- Stiffens the 6 mm steel side plate of a tracked robot's hull where five sprung wheel arms are carried. One piece fits either side.
- Datum: first pivot; x rearward, z up, in mm.
- Pivot pins with Ø46 collars: x = 0, 345, 595, 830, 970, at z = 0.
- Shock-absorber studs, Ø24: (177, 67), (459, 105), (709, 105), (944, 105), (1084, 105).
- Skirt posts, Ø16, pass through at (114, 59) and (787, −10).
- Each shock pushes its stud away from its arm, 29 mm outboard of the rail: 5.3 kN at the first, 1.7 kN at the others. A wheel brings up to 1.25 kN, or about 3.7 kN on the first arm, 100 mm outboard. The first pin also carries a fixed wheel, which may strike kerbs.
- The arms' inner faces run 19 mm from the side plate, the shocks' Ø51 spring seats 13.5 mm.
- Each arm turns on a sleeve whose Ø54 collar is clamped against the pin's shoulder, 10 mm from the side plate. The shoulder's edge is chamfered 2.4 mm for a weld.
- The side plate ends 33 mm ahead of the first pivot. A sliding idler plate lies above z = 105, from x = −8 to 275.
- Mud, water, stones.
- 240 a year.

Each shock pushes stud and pivot apart, and both loads act outboard, so they also try to bend the thin side plate. At the first stud that is 5.3 kN × 29 mm = 154 Nm.

The rail is 10 mm S355 plate, laser-cut and welded to the hull. With the side plate it makes 16 mm. Acting together, they have (16/6)² = 7 times the bending strength of the plate alone. The arms still clear it by 9 mm, and the spring seats by 29 − 25.5 = 3.5 mm. Its outer face lies level with the pins' shoulders, and the sleeves' collars seat there, so the weld round each pin is ground flush.

The shape follows the forces. A straight band 44 mm high joins the pivots, and from each pivot a tapering lobe runs to its stud, 32 mm in radius at the pivot and 22 at the stud. The front lobe widens upward to back the whole front cheek of the hull, and stops 7 mm below the idler plate.

Holes are 0.4 mm over the pins, so the rail drops over them for welding. It is flat and has no handed features, so it turns over for the other side.

The model, in FreeCAD:

```python
"""Pivot rail, drawn flat in the hull's coordinates: x rearward, y up, z through the plate. The first pivot, the brief's datum, is at (-605, 177)."""

import math
import FreeCAD as App
import Part
from FreeCAD import Vector

HULL_HALF = 235
BAND_T = 12
TREAD_H = 10
WHEEL_D = 110
WHEEL_Z = WHEEL_D / 2 + BAND_T + TREAD_H
WHEEL_Y = (-525, -180, 70, 305, 445)
ROLLERS = ((-45, 411), (182, 401))
SKIRT_SCREWS = ((-491, 236), (ROLLERS[1][0], 167), (ROLLERS[1][0], 323))
ARM_REACH = (80, -100)
ARM_LUG = (63, -36)
PIVOTS = [(y - ARM_REACH[0], WHEEL_Z - ARM_REACH[1]) for y in WHEEL_Y]
PIVOT_X = 245
PIVOT_ROOT = (38, 46)
SHOCK_L = 150
SHOCK_STROKE = (-3.5, 17)
SHOCK_LEAN = (42, 70, 70, 70, 70)
ROD_OUT = (-SHOCK_STROKE[0], 0, 0, 0, 0)
LUGS = [(y + ARM_LUG[0], z + ARM_LUG[1]) for y, z in PIVOTS]
ANCHORS = [(y + (SHOCK_L + out) * math.cos(math.radians(a)), z + (SHOCK_L + out) * math.sin(math.radians(a))) for (y, z), a, out in zip(LUGS, SHOCK_LEAN, ROD_OUT)]


def polar(radius, angle, centre=(0, 0)):
    return centre[0] + radius * math.cos(math.radians(angle)), centre[1] + radius * math.sin(math.radians(angle))


def tangents(circles):
    """For circles (u, v, radius) taken anticlockwise: the angles at which a band meets and leaves each."""
    leave = [math.degrees(math.atan2(b[1] - a[1], b[0] - a[0]) - math.acos((a[2] - b[2]) / math.dist(a[:2], b[:2]))) for a, b in zip(circles, circles[1:] + circles[:1])]
    return [(leave[k - 1], leave[k - 1] + (leave[k] - leave[k - 1]) % 360) for k in range(len(circles))]


def band_face(circles):
    """The face inside a band round these circles."""
    arcs = [[Vector(*polar(r, a, (u, v)), 0) for a in (on, (on + off) / 2, off)] for (u, v, r), (on, off) in zip(circles, tangents(circles))]
    edges = []
    for arc, following in zip(arcs, arcs[1:] + arcs[:1]):
        edges.append(Part.Arc(*arc).toShape())
        edges.append(Part.LineSegment(arc[2], following[0]).toShape())
    return Part.Face(Part.Wire(edges))


def pierced(plate, points, d, t):
    """Holes through a plate that lies from z = 0 to t."""
    return plate.cut([Part.makeCylinder(d / 2, t, Vector(*p, 0)) for p in points])


(nose_y, z), length, t = PIVOTS[0], PIVOTS[-1][0] - PIVOTS[0][0], PIVOT_X - HULL_HALF
rail = Part.makeBox(length, 44, t, Vector(nose_y, z - 5 - 44 / 2, 0))
cheek = (nose_y + 10, z + 78)  # it backs the whole cheek that carries the front pin
arms = []
for pivot, anchor, lobes in zip(PIVOTS, ANCHORS, ([cheek], (), (), SKIRT_SCREWS[1:2], ())):
    face = band_face([(*pivot, 32), (*anchor, 22), *((*lobe, 20) for lobe in lobes)])
    arms.append(face.extrude(Vector(0, 0, t)))
rail = rail.multiFuse(arms).removeSplitter()
rail = pierced(rail, PIVOTS, PIVOT_ROOT[1] + 0.4, t)
rail = pierced(rail, ANCHORS, 24.4, t)
rail = pierced(rail, SKIRT_SCREWS[:2], 16.4, t)

result = rail
Part.show(result)
```
